A chromed rod, 19.96 mm across, pushes out of an aluminium cylinder cap to clamp the tail of a welding gun with 2.5 kN. The tail can meet it tilted by up to 2°, so the rod is first loaded at its edge and pressed sideways. This part guides the rod and keeps 5.5 bar (6.9 at peaks) inside.

It sits in the cap's 28 mm bore, 21 mm long from the outer face, which then widens to 32.5 mm for the last 2 mm on the air side. It may not stand out of the cap at either end. The stroke is 13 mm, at 100 mm/s. 300 a year.

Side load on a short guide calls for a bearing metal and all the length there is. I turn the bush from phosphor bronze, 23 mm long, with outside, bore and seal groove in one chucking so that they run true.

The body is 28.08 mm and is pressed into the 28 mm bore. A 32 mm collar fills the last 2 mm on the air side, so pressure seats the bush instead of pushing it out.

The bore is turned to 20.10 mm and closes by about 0.05 mm in pressing, which leaves some 0.09 mm on the rod. A groove 24.4 mm across and 3.4 mm wide holds a 2.5 mm O-ring, squeezed 11% because it slides. It begins 14 mm from the outer end, so most of the guide lies outside the seal, toward the load.

CAD program (OpenSCAD, mm):

```openscad
// Lock bush.

$fn = 96;

EDGE = 0.5;
THIN_SEAL_WIDTH = 3.4;
LOCK_CAP_T = 17;
LOCK_SPIGOT = 6;
LOCK_ROD_D = 20;
LOCK_BUSH_D = 28;  // the bush guides the rod and holds its seal
LOCK_BUSH_LENGTH = LOCK_CAP_T + LOCK_SPIGOT;
LOCK_COLLAR_D = 32;  // its collar lies inside, so that the air seats it
LOCK_COLLAR_Z = LOCK_BUSH_LENGTH - 2;

bush_r = (LOCK_BUSH_D + 0.08) / 2;
collar_r = LOCK_COLLAR_D / 2;
bore_r = (LOCK_ROD_D + 0.1) / 2;  // its bore closes 0.05 when pressed in
seal_r = (LOCK_ROD_D + 4.4) / 2;
seal_z = 14;

// The section that the bush is revolved from: radius, z.
module half_section() {
    polygon([
        // outside, upwards
        [bush_r - EDGE, 0],
        [bush_r, EDGE],
        [bush_r, LOCK_COLLAR_Z],
        [collar_r - EDGE, LOCK_COLLAR_Z],
        [collar_r, LOCK_COLLAR_Z + EDGE],
        [collar_r, LOCK_BUSH_LENGTH - EDGE],
        [collar_r - EDGE, LOCK_BUSH_LENGTH],
        // bore and seal groove, downwards
        [bore_r + EDGE, LOCK_BUSH_LENGTH],
        [bore_r, LOCK_BUSH_LENGTH - EDGE],
        [bore_r, seal_z + THIN_SEAL_WIDTH],
        [seal_r, seal_z + THIN_SEAL_WIDTH],
        [seal_r, seal_z],
        [bore_r, seal_z],
        [bore_r, EDGE],
        [bore_r + EDGE, 0]
    ]);
}

rotate_extrude() half_section();
```
